A small DC motor needs its pinion. The shaft is 1.5 mm and steps down to a knurled end, 1.2 mm across and 2.0 mm long. Take the step as z = 0.

The mating steel wheel has 53 teeth, module 0.3, 20°, shifted −0.4, at 9.3 mm centres; its teeth are thinned by 0.05 mm, which gives the pair all its backlash. It lies from z 0.6 to 1.6 mm and may float 0.1 mm down or 0.2 mm up. The pinion turns in a pocket 4.3 mm wide with a roof at z 2.3 mm.

At stall the motor gives 14 mN·m; running free it reaches 19,500 rpm, in grease. The pinion must stay on the shaft without glue. We fit 30,000 motors a year and the part should be cheap.

Module 0.3 and 9.3 mm centres give 62 teeth, so 9 are left for the pinion. They are shifted outward by 0.4 module, which removes most of the undercut such a small pinion would have. The tips are 3.54 mm across and clear the pocket.

The load on a tooth is 14 mN·m / 1.35 mm = 10 N, roughly 100 MPa at the root on a 1 mm face. Free-cutting brass bears that. It also saves the hardening and grinding that steel would need, and it is soft enough for the shaft's knurls to bite.

The part is turned from bar, drilled and hobbed. The bore is 1.15 mm for the 1.2 mm knurled end and leaves 0.52 mm of wall under the teeth. With a length of 2.0 mm it covers the whole knurl, stops on the shaft's step and overlaps the wheel throughout its float.

The part in FreeCAD (millimetres):

```python
"""Motor pinion."""

import math
import FreeCAD as App
import Part
from FreeCAD import Vector

STAGE_1 = (0.3, 9, 53, 1.0)
PRESSURE_ANGLE, SHIFT = 20, 0.4  # pinions are shifted out and wheels in
PINION_0_L = 2.0
PINION_0_BORE = 1.15


def polar(r, angle):
    return Vector(r * math.cos(angle), r * math.sin(angle), 0)


def half_tooth(r, module, teeth, shift, thinned):
    """Half the angle that an involute tooth spans at radius r."""
    alpha = math.radians(PRESSURE_ANGLE)
    here = math.acos(min(1.0, module * teeth / 2 * math.cos(alpha) / r))
    width = module * (math.pi / 2 + 2 * shift * math.tan(alpha)) - thinned
    return width / (module * teeth) + math.tan(alpha) - alpha - math.tan(here) + here


def spline(points):
    curve = Part.BSplineCurve()
    curve.interpolate(points)
    return curve.toShape()


def toothed(module, teeth, shift, thinned, tip_d=None, root_d=None):
    """An involute outline with one tooth on +x and rounded roots; tip_d and root_d cut it short."""
    pitch = module * teeth / 2
    tip = tip_d / 2 if tip_d else pitch + module * (1 + shift)
    root = root_d / 2 if root_d else pitch - module * (1.25 - shift)
    foot = root if root_d else root + 0.2 * module
    radii = [foot + (tip - foot) * k / 5 for k in range(6)]
    spans = [half_tooth(r, module, teeth, shift, thinned) for r in radii]
    step, edges = 2 * math.pi / teeth, []
    for k in range(teeth):
        rise = [polar(r, k * step - s) for r, s in zip(radii, spans)]
        fall = [polar(r, k * step + s) for r, s in zip(radii, spans)][::-1]
        edges += [spline(rise), Part.Arc(rise[-1], polar(tip, k * step), fall[0]).toShape(), spline(fall),
                  Part.Arc(fall[-1], polar(root, (k + 0.5) * step), polar(foot, (k + 1) * step - spans[0])).toShape()]
    return Part.Face(Part.Wire(edges))


def pinion_outline(stage):
    return toothed(stage[0], stage[1], SHIFT, 0)


pinion = pinion_outline(STAGE_1).extrude(Vector(0, 0, PINION_0_L))
pinion = pinion.cut(Part.makeCylinder(PINION_0_BORE / 2, PINION_0_L + 2, Vector(0, 0, -1)))

result = pinion
Part.show(result)
```
